A microscope head moves up and down a column by 145 mm on a metal slide. On each side of the slide we need a fixed running element between it and a rail.

The rail is 238.5 mm long, with a groove 6.5 mm wide that ends in a 90 degree vee, whose flanks meet 5.2 mm below the rail's flat face. The slide has a facing 90 degree vee, 2.8 mm deep. Their flat faces stand 0.5 mm apart, and the rail is pushed up to remove play before it is screwed down.

The head's overhang presses each element with up to 40 N near either end of the slide, across the direction of the vees. A 2.5 mm spring pin comes through the rail in the middle of the groove, 154 mm from the lower end, and must stop creep. It is a dry indoor place at 10 to 40 C. The product takes two, so 5,000 a year.

A round rod fits two facing vees by itself: it touches each on two lines and needs no machined profile. I choose 6 mm, which drops into the 6.5 mm groove with 0.25 mm at each side. Its centre then lies 6 / 1.414 = 4.2 mm from the point of each vee. The points stand 5.2 + 0.5 + 2.8 = 8.5 mm apart and the rod needs 2 x 4.24 = 8.5 mm, so it seats in both.

Acetal runs dry on the metal slide with low friction. At 45 degree flanks, 40 N becomes at most 40 / 0.707 = 57 N on one line, spread along the slide's end.

The rod is ground bar sawn to 238.5 mm, the rail's full length, so it supports the slide wherever the slide lies between the rails. The only machining is a 2.5 mm cross hole, 154 mm from the lower end, for the pin. It points at the vees' bottoms, so both of its mouths lie between the contact lines and the slide doesn't run over an edge.

CAD program (build123d, mm):

```python
"""Slide rod."""

from functools import cache
from math import radians, tan
from build123d import *

X = Vector(1, 0, 0)
Y = Vector(0, 1, 0)
CUT = Mode.SUBTRACT
PITCH = {2: 0.4, 2.5: 0.45, 3: 0.5, 4: 0.7, 5: 0.8, 6: 1, 7: 0.75, 22: 0.5, 26: 1}


def seat(at, out):
    """A place whose z points out of the face that it lies on."""
    out = Vector(out)
    return Plane(at, Y.cross(out) if abs(out.Y) < 0.7 else X - out * out.X / out.length**2, out).location


def hole(place, d, depth, tap=False, ream=False, sink=0):
    return dict(place=place, d=d, depth=depth, tap=tap, ream=ream, sink=sink)


RAIL_Z = 42
RAIL_L = 238.5
GUIDE_D = 6
GUIDE_PIN_Z = 196


def turned(outer, inner=()):
    with BuildPart() as body:
        with BuildSketch(Plane.XZ):
            Polygon(*[(d / 2, z) for d, z in (*outer, *(inner or [(0, outer[0][1]), (0, outer[-1][1])])[::-1])], align=None)
        revolve(axis=Axis.Z)
    return body.part


@cache
def peg(d, z0, z1, taper=0, bore=0):
    """Round, d across at z0, narrowing toward z1."""
    return turned([(d, z0), (d - 2 * abs(z1 - z0) * tan(radians(taper)), z1)], [(bore, z0), (bore, z1)] if bore else ())


def hole_form(place, d, depth, tap, ream, sink):
    """It ends in the drill's point; under a thread the core hole runs on for three pitches."""
    pitch = PITCH[d] if tap else 0
    mouth = [(sink + 0.6, 0.3), (d, (d - sink) / 2)] if sink else [(d, 0.6)]
    core = [(d - pitch, -depth), (d - pitch, -depth - 3 * pitch)] if tap else []
    return place * turned([*mouth, (d, -depth), *core], [(0, mouth[0][1]), (0, -depth - 3 * pitch - 0.3 * (d - pitch))])


GUIDE_HOLES = [hole(seat((GUIDE_D / 2, 0, GUIDE_PIN_Z - RAIL_Z), X), 2.5, 7)]
blank = peg(GUIDE_D, 0, RAIL_L)
holes = GUIDE_HOLES

with BuildPart() as body:
    add(blank)
    add([hole_form(**h) for h in holes], mode=CUT)

result = body.part
```
